An effusion cell's furnace, outgassed at 1,400 °C in ultra-high vacuum, needs a base that joins it to three 5 mm support rods and carries its weight with the cell tilted 42° from vertical. Depths count from the cell's flange face: the rods end at 162 mm, 120° apart on a 13 mm radius, each with an M3 thread 8 mm deep, and a stack of heat shields stands at 175 mm on a ring 33 mm across. Two thin tubular shields, with bores of 37 and 34 mm, are held round the base; two ceramic sleeves 3 mm across, 6 mm off the axis at 60° to either side of one rod, and a 1.5 mm thermocouple on the axis pass through it. Sixteen are made a year.

Close behind a furnace at 1,400 °C, stainless steel would give off manganese and chromium. I turn the base from molybdenum bar, which stays strong and hardly evaporates when hot.

It is a stepped disc 13 mm thick. The 37 mm step, 8 mm high, takes the outer tubular shield; the 34 mm step, 5 mm high, takes the inner one. That keeps the two foils 1 mm apart, so that each works as a separate heat shield.

Six 3.2 mm holes run through: three for the rods' screws, two for the ceramic sleeves and one for the thermocouple. The sleeves' holes face the gaps between rods, well clear of the screw heads.

Over each rod a 6 mm counterbore goes 6 mm deep. An M3 head 3 mm high sinks fully below the deck, and the shield stack stands flat. The 7 mm left under the head lets a 12 mm screw reach 5 mm into the rod.

The part in CadQuery (millimetres):

```python
"""Cell head. The cell's flange face is z = 0 and depths run toward -z, so the deck faces down here."""

import math
import cadquery as cq

HEAD_ROOM = {3: 6, 4: 8}
CELL_ROD_R = 13
CELL_ROD_AZ = (0, 120, 240)
CELL_HEAD = 162
CELL_SCREW_SEAT = 169
CELL_BASE = 170
CELL_DECK = 175
OUTER_SHIELD_D, INNER_SHIELD_D, FOIL = 38, 35, 0.5
CELL_LEAD_HOLE = 3.2
CELL_PIN_R = 6
CELL_PIN_AZ = 60


def sin(angle):
    return math.sin(math.radians(angle))


def cos(angle):
    return math.cos(math.radians(angle))


def polar(r, angle):
    return r * cos(angle), r * sin(angle)


def cell_pins():
    return [polar(CELL_PIN_R, s * CELL_PIN_AZ) for s in (1, -1)]


def cell_rods():
    return [polar(CELL_ROD_R, az) for az in CELL_ROD_AZ]


deck = cq.Workplane("XY", origin=(0, 0, -CELL_DECK))

head = (
    cq.Workplane("XY", origin=(0, 0, -CELL_BASE))
    .circle(OUTER_SHIELD_D / 2 - FOIL)
    .extrude(CELL_BASE - CELL_HEAD)
    .copyWorkplane(deck)
    .circle(INNER_SHIELD_D / 2 - FOIL)
    .extrude(CELL_DECK - CELL_BASE)
    .pushPoints([*cell_pins(), *cell_rods(), (0, 0)])
    .circle(CELL_LEAD_HOLE / 2)
    .cutBlind(CELL_DECK - CELL_HEAD)
    .pushPoints(cell_rods())
    .circle(HEAD_ROOM[3] / 2)
    .cutBlind(CELL_DECK - CELL_SCREW_SEAT)
)

result = head
```
